The trunk of a dancing humanoid robot tilts on a cross-shaped block, and this pivot joins the block to a cheek that stands 23.1 to 37 mm from the block's centre; the cheek can be bored to suit. It turns up to 30 degrees each way in a PTFE-lined bush of 12 mm bore, which lies 14 to 23 mm from the same centre, and it takes 4.4 kN sideways there when the waist drive peaks, while cables fill a bore of 13 mm radius through the middle. It must not wander in or out: a screw head 7.6 mm across sits on the cheek's outer face, 10.5 mm from the pivot's axis, to hold it in. The place is dry, and 6,000 are needed a year.

The bush sets the diameter at 12 mm. Bearing steel, turned, hardened and ground, gives the lining a hard, smooth partner. With 8 mm of full diameter in the bush, the pressure is 4,400 / (12 x 8) = 46 MPa. The load acts about 4.6 mm from the cheek, so bending is 4,400 x 4.6 / 170 = 119 MPa, which is low for this steel.

The pin ends 14 mm from the centre, 1 mm short of the cable bore, and its tip narrows to 11 mm so that it enters easily. About 12 mm of plain shank is pressed into the cheek.

A conical head, 15.2 mm across, stops it moving inward. The head ends flush with the cheek at 37 mm and reaches 0.9 mm under the screw head, which stops it moving outward. No groove or cross hole weakens the shank.

CAD program (build123d, mm):

```python
"""Waist pin."""

import math
from build123d import *

def outline(*corners):
    """A polygon of (u, v) or (u, v, corner radius)."""
    points, ends = [Vector(c[0], c[1]) for c in corners], []
    for i, (p, c) in enumerate(zip(points, corners)):
        r = c[2] if len(c) > 2 else 0
        a, b = (points[i - 1] - p).normalized(), (points[(i + 1) % len(points)] - p).normalized()
        half = math.radians(a.get_angle(b)) / 2
        ends.append((p + a * (r / math.tan(half)), p + (a + b).normalized() * (r / math.sin(half) - r), p + b * (r / math.tan(half))) if r else (p,))
    return joined(ends)


def joined(ends):
    """The face inside corners (one point) and arcs (three points), with straight lines between them."""
    edges = []
    for here, following in zip(ends, ends[1:] + ends[:1]):
        if len(here) == 3:
            edges.append(Edge.make_three_point_arc(*here))
        if (following[0] - here[-1]).length > 1e-6:
            edges.append(Edge.make_line(here[-1], following[0]))
    return Face(Wire(edges))


def spun(profile, at=Location()):
    """A profile of (radius, z) or (radius, z, corner radius), revolved about z."""
    return Solid.revolve(outline(*profile).moved(Plane.XZ.location), 360, Axis.Z).moved(at)


def turned(profile):
    """A solid from its outside and inside lines, both listed from +z down."""
    return spun(profile[0] + profile[1][::-1])


END_PLAY = 0.1
WAIST_PIN = 12
WAIST_PIN_HEAD = (16, 2)
WAIST_PIN_TIP = 14
CROSS_CHEEK = (23 + END_PLAY, 37)


def waist_pin_profile(reach):
    """Its z = 0 is the middle of the cross."""
    r, head, under = WAIST_PIN / 2, WAIST_PIN_HEAD[0] / 2, reach - WAIST_PIN_HEAD[1]
    return [(head - 0.4, reach), (head - 0.4, reach - 0.4), (r, under), (r, WAIST_PIN_TIP + 1), (r - 0.5, WAIST_PIN_TIP)], [(0, reach), (0, WAIST_PIN_TIP)]


reach = CROSS_CHEEK[1]

with BuildPart() as pin:
    add(turned(waist_pin_profile(reach)))

result = pin.part
```
